When the measuring head of our osmometer lifts away, the sample tube should rise 12 mm so that gloved fingers can take it. A sprung plunger under the tube does this.

It works in a vertical well with a shoulder, which is the datum. Above the shoulder the bore is 8.4 mm, below it 10 mm. During a test the tube's 8 mm foot stands level with the shoulder.

The spring is 8 mm outside and 7 mm inside. It stands on a fitting 34 mm below the shoulder and needs 16 mm of height during a test. It pushes with 1.8 N then, and with 0.5 N when the tube is up. The head can press down with 7 N.

Glycol and water at down to -15 °C enters from below at up to 1.2 mL/s. It must get past the plunger in both positions without squirting upward at the user. Plan for 800 a year.

The length follows from the well: 34 mm less 16 mm for the spring leaves 18 mm. The plunger is turned from acetal, which slides on wet metal without grease and takes up little water.

A collar at the foot, 9.6 mm across and 6 mm high, guides it in the 10 mm bore and seats the spring. The collar's top lies 12 mm below the shoulder during a test, so the shoulder itself ends the rise at 12 mm. The 7 mm shaft above enters the 8.4 mm bore with 0.7 mm all round for the fluid, if it stands straight. It may not: the collar's 0.4 mm play lets the plunger lean 4°. With a 0.3 mm chamfer round the top, the edge of its top face would then reach 4.25 mm from the axis, 0.05 mm too far to enter the bore, so it could catch under the shoulder and leave the tube down. The chamfer is therefore 1 mm, which brings that edge in to 3.55 mm and leads the leaning shaft in.

Once raised, the collar closes against the shoulder. The fluid therefore passes inside, up a 3 mm blind bore and out through a 2 mm cross hole. That hole is 11.5 mm above the foot, so it clears the shoulder when raised. The solid top turns the flow sideways.

At the cross hole about 23 mm² remains, and 7 / 23 = 0.3 MPa is negligible.

The model, in build123d:

```python
"""Plunger. z = 0 is its foot, 18 mm below the well's shoulder during a test; Z points up."""

from math import radians, tan
from build123d import *

X = Vector(1, 0, 0)
Z = Vector(0, 0, 1)
CUT = Mode.SUBTRACT
PITCH = {3: 0.5, 4: 0.7, 5: 0.8, 6: 1, 12: 1}


class Bore:
    def __init__(self, kind, d, depth, way, places, through=False):  # kind: drill, flat, ream or tap
        self.kind, self.d, self.depth = kind, d, depth
        self.way, self.places, self.through = way, places, through


PLUNGER = [(2.5, 18), (3.5, 17), (3.5, 6), (4.8, 6), (4.8, 0)]  # the chamfer leads the shaft into the bore when it leans
PLUNGER_HOLES = [Bore("drill", 3, 13, Z, [(0, 0, 0)]), Bore("drill", 2, 7, X, [(-3.5, 0, 11.5)], True)]  # the fluid leaves sideways, so that it can't squirt up


def aim(point, way):
    return Plane(point, z_dir=way).location


def outline(points, plane):
    """A polygon; a third number rounds that corner."""
    with BuildSketch(plane) as sketch:
        Polygon(*[p[:2] for p in points], align=None)
        for p in points:
            if len(p) == 3:
                fillet(sketch.vertices().sort_by_distance((*p[:2], 0))[0], p[2])
    return sketch.sketch


def turned(points, mode=Mode.ADD):
    revolve(outline(points, Plane.XZ), Axis.Z, mode=mode)


def to_axis(profile, bore=0):
    return [(bore / 2, profile[0][1]), *profile, (bore / 2, profile[-1][1])]


def drill(bores):
    for b in bores:
        steps = [(b.d / 2, 0), (b.d / 2, b.depth)]
        if b.kind == "tap" and not b.through:
            steps += [((b.d - PITCH[b.d]) / 2, b.depth + n * PITCH[b.d]) for n in (0, 3)]
        point = 0 if b.through or b.kind == "flat" else steps[-1][0] * tan(radians(31))
        with BuildPart() as tool:
            turned([(0, 0), *steps, (0, steps[-1][1] + point)])
        add([aim(p, b.way) * tool.part for p in b.places], mode=CUT)


with BuildPart() as p:
    turned(to_axis(PLUNGER))
    drill(PLUNGER_HOLES)

result = p.part
```
